An air-driven piston with rack teeth turns a pinion in a small rotary actuator.

1. It slides in a 21 mm bore, 102 mm long. The pinion's axis crosses at mid-length, 18.8 mm from the bore's axis.
2. Pinion: 20 teeth, module 1, 20 degrees, shifted by +0.6, 23.2 mm over the tips. It opens 17.6 mm of the bore's wall, which no seal may cross.
3. Stroke: 7.9 mm, up to 4.7 either side of the middle.
4. Up to 7 bar acts on either end, by turns.
5. At one end a stop with a 10.6 mm head, 3.4 mm off the bore's axis, takes 485 N.
6. That end carries a shock absorber, 10 x 28 mm, behind a hollow M12 x 1 lock screw, 4 mm long.
7. Bought U-cups (15 x 21 x 3) and split bands (1.5 x 4) seal and guide it. With the covers off, turning the pinion must bring them out for changing.
8. 2,400 a year.

Changing seals sets the teeth. At 84 mm long, the piece must run 20.1 mm off centre to bring a guide band out. Eighteen gaps put the last one 26.7 mm from the middle, so the pinion still meshes there. Normal strokes use only the middle, where 28 mm of teeth are induction hardened.

It is turned from 42CrMo4, with all grooves in one chucking so that seals and bands run true; flat and teeth are cut afterwards. At 20.75 mm it clears the bore, and only the bands and seals touch.

The shock pocket is 32.5 mm deep and leaves 1.85 mm under the tooth roots. The thinnest wall is 1.5 mm, between the lock thread and the seal groove. The off-centre stop load gives about 26 MPa there.

A slot in the far end lets a driver roll the rack until its teeth face the pinion. A 3.1 mm cross hole takes a setting pin at assembly.

The model, in FreeCAD:

```python
"""Piston rack. Stop face on z = 0, teeth toward +x, a tooth at the middle."""

import math
import FreeCAD as App
import Part
from FreeCAD import Vector

M12_FINE = (12, 1, 11)
DRILL_POINT = 118
MOUTH = 0.3  # chamfer at the mouth of a hole
BORE_Y = 18.8
TEETH, PRESSURE_ANGLE = 20, 20
MODULE, SHIFT = 1, 0.6
BACKLASH = 0.04  # off the pinion's teeth, and again off the rack's
PITCH_R = MODULE * TEETH / 2
TOOTH_PITCH = math.pi * MODULE
RACK_D, RACK_L, RACK_FLAT_L, RACK_GAPS = 20.75, 84, 58, 18  # teeth enough to run each seal and wear band out of its bore for changing
RACK_PITCH_X = BORE_Y - PITCH_R - SHIFT * MODULE  # the middle line of the teeth, from the rack's axis
SLOT_D, SLOT_W, SLOT_DEPTH, SLOT_X = 16, 2, 2, 3  # a driver rolls the rack by a slot in its far end, away from the stop face, parallel to the teeth and on their side
TIMING_D = 3.1  # for a 3 mm setting pin through the middle of the rack, parallel to the teeth
SEAL_ID = 15
SEAL_AT, SEAL_GROOVE = 2, 3.5  # from the rack's end
BAND_ID = 18
BAND_AT, BAND_GROOVE = 7, 4.2
SHOCK_L = 28
SHOCK_POCKET_D = 10.2
LOCK_L = 4
LOCK_SUNK = 0.5
LOCK_TAP = 6
LOCK_DRILL = 7.6
SHOCK_SUNK = LOCK_SUNK + LOCK_L
SHOCK_FLOOR = SHOCK_SUNK + SHOCK_L


def point_of(d):
    """Length of a drill's point."""
    return d / 2 / math.tan(math.radians(DRILL_POINT / 2))


def profile(points, y=0):
    """A face parallel to the XZ plane from (x, z) corners."""
    corners = [Vector(x, y, z) for x, z in points]
    return Part.Face(Part.makePolygon(corners + corners[:1]))


def turned(points):
    """A solid of revolution about Z from (radius, z) corners."""
    return profile(points).revolve(Vector(0, 0, 0), Vector(0, 0, 1), 360)


def blind_hole(d, depth, drill, drill_depth, mouth=MOUTH):
    """The room of a tapped or reamed hole below z = 0: chamfered mouth, full size to depth, then the drill and its point."""
    rim = [(d / 2 + mouth, 0), (d / 2, -mouth)] if mouth else [(d / 2, 0)]
    step = [(d / 2, -depth), (drill / 2, -depth)] if drill < d else []
    return turned([(0, 0), *rim, *step, (drill / 2, -drill_depth), (0, -drill_depth - point_of(drill))])


RACK_GROOVES = [(at if near else RACK_L - at - width, width, d) for near in (True, False)
                for at, width, d in ((SEAL_AT, SEAL_GROOVE, SEAL_ID), (BAND_AT, BAND_GROOVE, BAND_ID))]  # start, width, root diameter
RACK_LEAD = 0.6

tip, root = RACK_PITCH_X + MODULE, RACK_PITCH_X - 1.25 * MODULE


def half_gap(x):
    return (TOOTH_PITCH / 2 + BACKLASH) / 2 + (x - RACK_PITCH_X) * math.tan(math.radians(PRESSURE_ANGLE))


rack = Part.makeCylinder(RACK_D / 2, RACK_L)
rack = rack.makeChamfer(RACK_LEAD, [e for e in rack.Edges if isinstance(e.Curve, Part.Circle)])
for start, width, d in RACK_GROOVES:
    ring = Part.makeCylinder(RACK_D, width, Vector(0, 0, start))
    rack = rack.cut(ring.cut(Part.makeCylinder(d / 2, width, Vector(0, 0, start))))

# the flat and the gaps between the teeth, in one outline
low, high = (RACK_L - RACK_FLAT_L) / 2, (RACK_L + RACK_FLAT_L) / 2
outline = [(tip + RACK_D, low), (tip, low)]
for i in range(RACK_GAPS):
    z = RACK_L / 2 + (i - (RACK_GAPS - 1) / 2) * TOOTH_PITCH
    outline += [(tip, z - half_gap(tip)), (root, z - half_gap(root)), (root, z + half_gap(root)), (tip, z + half_gap(tip))]
outline += [(tip, high), (tip + RACK_D, high)]
rack = rack.cut(profile(outline, -RACK_D).extrude(Vector(0, 2 * RACK_D, 0)))

lock_hole = blind_hole(M12_FINE[0], LOCK_TAP, M12_FINE[2], LOCK_DRILL)
rack = rack.cut(lock_hole.rotated(Vector(0, 0, 0), Vector(1, 0, 0), 180))
rack = rack.cut(Part.makeCylinder(SHOCK_POCKET_D / 2, SHOCK_FLOOR))
rack = rack.cut(Part.makeCylinder(TIMING_D / 2, 2 * RACK_D, Vector(0, -RACK_D, RACK_L / 2), Vector(0, 1, 0)))
rack = rack.cut(Part.makeCylinder(SLOT_D / 2, SLOT_W, Vector(SLOT_X - SLOT_W / 2, 0, RACK_L - SLOT_DEPTH + SLOT_D / 2), Vector(1, 0, 0)))

result = rack.removeSplitter()
Part.show(result)
```
